- Job: hold a urine sample under vacuum, show it, and gather its sediment in a conical end when spun.
- Datum: outside of the closed end. The open rim is at 100 mm.
- Racks and carriers: 16.3 to 17.5 mm holes; body 15.2 to 16 mm across over its upper third.
- Rubber stopper: free plug 14.6 mm across, squeezed by 0.5 to 0.8 mm on diameter from 99 down to 90.5 mm. Its head rests on the rim.
- Paper label: 51 x 32 mm, from 20.2 to 71.2 mm; its upper edge marks 8 mL.
- Room: 11 mL under the seated stopper, whose plug takes up about 1.3 mL; so about 12.3 mL up to the rim.
- Loads: 0.8 bar from outside in storage, 0.5 bar from inside in test, 108 N on the closed end on a hard flat floor (spun at 600 times gravity), 540 N in a cushion or conical seat (3000 times gravity).
- Storage at 4 to 25 °C for months, with little air let in; sterilised by electron beam.
- Quantity: 10 million a year.

The vacuum and the view of the sample call for a clear gas barrier, so I use copolyester in a PET grade, injection moulded.

The barrel is 16 mm at the rim with a 1 mm wall. That gives about 12.3 mL up to the rim, and 11 mL under the seated stopper; a 1.5 mm wall would give about 10.4 mL up to the rim, too little. Draft of 0.5 degrees inside and out keeps the barrel's wall even and lets the tube leave cavity and core. The bore is 13.98 mm at 99 mm and 13.83 mm at 90.5 mm, so the plug is squeezed by 0.62 to 0.77 mm. A rounded lead-in, more than 15 mm across at the rim, guides the plug in.

Below the label a short shoulder and a band lead to the cone. Its inside is smooth, so sediment can slide, and its wall thickens to about 1.7 mm near the tip. The 4 mm foot has the gate in a dimple. The remaining 10 mm² ring carries 108 N at 11 MPa. A cushion or conical seat spreads its 540 N over the whole tip, 6.6 mm across or 34 mm²: about 16 MPa, well under the 50 MPa or so at which PET yields.

CAD program (FreeCAD, mm):

```python
"""Tube. Clear barrel with a shoulder, a band and a sediment cone."""

import FreeCAD as App
import Part
from FreeCAD import Vector
from math import cos, radians, sin, sqrt, tan

TUBE_D, TUBE_L = 16, 100
WALL = 1
DRAFT = 0.5
SHOULDER_Z = 20
BAND_D, BAND_Z = 14, 17.5
CONE_D, CONE_Z = 13.5, 14.7
CONE_ANGLE = 15
RING_STEP = 0.1  # the two fine rings that bound the band
TIP_R = 3.4
TIP_WALL = 1.5  # the cone thickens toward the tip, which bears the tube in a centrifuge
FOOT_D = 4  # the ring round the gate, on which the tip bears
DIMPLE_D, DIMPLE_DEPTH, DIMPLE_DRAFT = 1.8, 0.2, 30  # keeps the gate's scar off a carrier's floor
LEAD_W, LEAD_L, LEAD_R = 0.5, 1, 0.3  # lead-in at the mouth, wider than the plug
BORE_D = TUBE_D - 2 * WALL


def barrel_r(z):
    """Outside radius of the barrel at height z."""
    return TUBE_D / 2 - (TUBE_L - z) * tan(radians(DRAFT))


def arc_point(z, r, angle):
    """Point at an angle on the arc of radius r centred on the axis at height z."""
    return Vector(r * cos(radians(angle)), 0, z + r * sin(radians(angle)))


centre_z = sqrt(TIP_R**2 - (FOOT_D / 2)**2)
floor_r = TIP_R - TIP_WALL
floor_z = DIMPLE_DEPTH + TIP_WALL + floor_r
tip_end = arc_point(centre_z, TIP_R, -CONE_ANGLE)
floor_end = arc_point(floor_z, floor_r, -CONE_ANGLE)
floor_low = Vector(0, 0, DIMPLE_DEPTH + TIP_WALL)

tip = Part.Arc(Vector(FOOT_D / 2, 0, 0), arc_point(centre_z, TIP_R, -45), tip_end).toShape()
outside = Part.makePolygon([
    tip_end,
    Vector(CONE_D / 2 - RING_STEP, 0, CONE_Z),
    Vector(CONE_D / 2, 0, CONE_Z),
    Vector(BAND_D / 2 - RING_STEP, 0, BAND_Z),
    Vector(BAND_D / 2, 0, BAND_Z),
    Vector(barrel_r(SHOULDER_Z), 0, SHOULDER_Z),
    Vector(TUBE_D / 2, 0, TUBE_L),
    Vector(BORE_D / 2 + LEAD_W, 0, TUBE_L),
])
# Foot, with the gate sunk in its middle
foot = Part.makePolygon([
    floor_low,
    Vector(0, 0, DIMPLE_DEPTH),
    Vector(DIMPLE_D / 2 - DIMPLE_DEPTH * tan(radians(DIMPLE_DRAFT)), 0, DIMPLE_DEPTH),
    Vector(DIMPLE_D / 2, 0, 0),
    Vector(FOOT_D / 2, 0, 0),
])
# The inside is smooth, so that sediment slides to the tip
inside = Part.makePolygon([
    Vector(BORE_D / 2 + LEAD_W, 0, TUBE_L),
    Vector(barrel_r(TUBE_L - LEAD_L) - WALL, 0, TUBE_L - LEAD_L),
    Vector(barrel_r(SHOULDER_Z) - WALL, 0, SHOULDER_Z),
    Vector(BAND_D / 2 - RING_STEP - WALL, 0, BAND_Z),
    Vector(CONE_D / 2 - RING_STEP - WALL, 0, CONE_Z),
    floor_end,
])
floor = Part.Arc(floor_end, arc_point(floor_z, floor_r, -45), floor_low).toShape()

profile = Part.Face(Part.Wire([tip, outside, inside, floor, foot]))
tube = profile.revolve(Vector(0, 0, 0), Vector(0, 0, 1), 360)

# Both edges of the lead-in are rounded, as the sealing band slides over them
lead_edges = [e for e in tube.Edges
              if len(e.Vertexes) == 1
              and e.Vertexes[0].Z > TUBE_L - LEAD_L - 0.01
              and e.Vertexes[0].X < TUBE_D / 2 - 0.01]
tube = tube.makeFillet(LEAD_R, lead_edges)

result = tube
Part.show(result)
```
